Under a small robot's cockpit an apron plate hangs in front of the hip plate, held by two screws on 16 mm standoffs. We need the cheek that closes the gap at each side and steadies the apron.

Datum is the point on the hip axis, which runs fore and aft, 8 in front of the face that carries the roll servo's ears; y runs rearward, z up, in mm. The hip plate's front face is at y −14.85, with a slot for a 2 mm thick tab from z 2 to 10; the plate is 2 thick. The apron's rear face is at y −30.85. It is also 2 thick, with a slot for a 2 mm piece from z −2 to 12.5. The cheek should show in front of the apron as part of the face, by 6 at most. Both slots are cut 0.2 wider and longer than these sizes. A deck lies above at z 22. The leg rolls behind the cheek, and comes forward to y −16 and up to z −12 there.

The cheek must come out once the apron is unscrewed. A hand may press on the apron with 4 N. 400 a year; no tooling.

The cheek is trapped between two plates, so it needs no fastening of its own. A tab enters the hip plate, a nose passes through the apron, and the apron's screws hold all three together.

The body is 16 mm deep, the same as the standoffs, so its edges bear on both plates. A 4 N push on the apron then goes partly through the cheeks. On 2 mm edges that is a trivial stress.

Both slots are made for 2 mm with 0.2 play, so it is laser-cut from 2 mm acrylic. Cast sheet sold as 2 mm can be several tenths thicker, so each sheet is gauged before it is cut: 1.95 to 2.05 mm. The rear tab has 0.4 mm lead-ins to find its slot. The nose is 14.5 mm high and stands 4 mm in front of the apron, with 1.5 mm bevels on its corners.

The top stops at z 20, 2 mm under the deck. The lower rear corner is cut away, which leaves 5 mm to the leg, and a 1.5 mm slit decorates the side.

The model, in OpenSCAD:

```openscad
// Apron cheek, drawn flat: x is the brief's y, y is the brief's z, and the thickness runs up from z = 0.

$fn = 96;
eps = 0.01;

SHEET = 2;
LEAD_IN = 0.4;  // chamfers at a tab's end
CORNER = 0.6;  // outer corners of all plates
SLIT = 1.5;  // width of the decorative slit
END_PLAY = 0.1;
BUSH_FLANGE = 0.3;
PIVOT_GAP = BUSH_FLANGE + END_PLAY / 2;  // between two plates that swing on a bush
SERVO_FOOT = 16;
MOUNT_Y = 8;  // face that carries the roll servo's ears
SERVO_GAP = 0.5;  // under the roll servo's case
PIVOT_PLATE_Y = MOUNT_Y - SERVO_FOOT - SERVO_GAP;  // its rear face
FRONT_PLATE_Y = PIVOT_PLATE_Y - 2 * SHEET - PIVOT_GAP;  // rear face of the hip plate
APRON_STANDOFF_L = 16;
APRON_Y = FRONT_PLATE_Y - SHEET - APRON_STANDOFF_L;  // its rear face
CHEEK_TAB = [2, 10];
CHEEK_NOSE = [-2, 12.5];
CHEEK_NOSE_L = 6;
CHEEK_BEVEL = 1.5;
CHEEK = [
    [APRON_Y, -16.5],
    [-23.5, -16.5],
    [-19, -6.5],
    [FRONT_PLATE_Y - SHEET, 0],
    [FRONT_PLATE_Y - SHEET, 20],
    [-27, 20],
    [APRON_Y, 16]
];
CHEEK_SLIT = [[-26, -6], [-22.5, -1.5]];

// A plate's contour, its outer corners eased.
module contour(points, radius = CORNER) {
    offset(r = radius) offset(delta = -radius) polygon(points);
}

// A tab from x0 to its end at x1, with both corners of that end cut by c.
module tab(x0, x1, ys, c = LEAD_IN) {
    s = sign(x1 - x0);
    polygon([
        [x0 - s * eps, ys[0]],
        [x1 - s * c, ys[0]],
        [x1, ys[0] + c],
        [x1, ys[1] - c],
        [x1 - s * c, ys[1]],
        [x0 - s * eps, ys[1]]
    ]);
}

module slit(path) {
    hull()
        for (p = path)
            translate(p) circle(d = SLIT);
}

front = APRON_Y - CHEEK_NOSE_L;

module cheek() {
    linear_extrude(height = SHEET)
        difference() {
            union() {
                contour(CHEEK);
                tab(FRONT_PLATE_Y - SHEET, FRONT_PLATE_Y, CHEEK_TAB);
                tab(APRON_Y, front, CHEEK_NOSE, CHEEK_BEVEL);
            }
            slit(CHEEK_SLIT);
        }
}

cheek();
```
